Two tapered roller bearings in the nose of a robot's forearm need a fixed distance between their inner rings, and this part sets their preload. The bearings are 32010 X, with 50 mm bores, and the small ends of their inner rings face each other. A shoulder there may be at most 56 mm across, to clear the cages. These facing sides stand about 52 mm apart, 26 mm on either side of the middle. The exact distance is measured on each forearm, and the preload is to be 0.05 mm. Between the bearings the forearm's bore is 72 mm. A pin of 50 mm passes through later and is drawn up with about 80 kN, all of which goes through the rings and this part. It lies loose in the bore until the pin arrives, and must not drop out of line. 500 are needed a year.

A solid stop between the rings makes the preload nearly independent of how hard the fitter pulls the screw. The part is turned from C45 tube, and its ends are then ground to the measured distance less 0.03 mm. The other 0.02 mm of preload comes as the part is clamped and shortens.

The ends are 56 mm across over their 6 mm of length, with a bore of 50.3 mm that passes the pin freely. At 60 mm they would be 4 mm too wide, and could rub on the bearings' cages. Their chamfers are only 0.3 mm, inside and out, so each face offers 376 mm². A ring's own chamfer of about 1 mm at the bore leaves 287 mm² of that in contact, where 80 kN gives 279 MPa, which C45 bears. The whole part shortens by about 0.018 mm, which adds as much to the preload. Ground 0.05 mm short, it would give 0.068 mm; ground 0.03 mm short, it gives 0.048 mm.

Between the ends a 40 mm long belly is 70 mm across. In the 72 mm bore it can sag by only 1 mm, so the pin's chamfer finds the hole. The belly also stiffens the middle.

CAD program (CadQuery, mm):

```python
"""Wrist spacer."""

import cadquery as cq

WRIST_TAPER = {"d": 50, "outer": 80}  # tapered roller bearing 32010 X
WRIST_END = 56  # the widest that clears the cages at the inner rings' small ends
WRIST_SEAT = 26


def cone_spacer(bearing, half, end, shoulder):
    """Ground to the measured length between two inner rings, less 0.03; the screw or nut clamps them solid on it, which shortens it by the other 0.02 of preload. Its belly keeps it near the axis till then."""
    chamfer = 0.3  # small chamfers leave the narrow ends their faces
    return (
        cq.Workplane("XY")
        .cylinder(2 * (half - 6), (bearing["outer"] - shoulder - 2) / 2)
        .faces("|Z")
        .chamfer(chamfer)
        .union(cq.Workplane("XY").cylinder(2 * half, end / 2))
        .faces(">Z")
        .workplane(origin=(0, 0, half))
        .hole(bearing["d"] + 0.3)
        .faces("<Z or >Z")
        .chamfer(chamfer)
    )


result = cone_spacer(WRIST_TAPER, WRIST_SEAT, WRIST_END, 8)
```
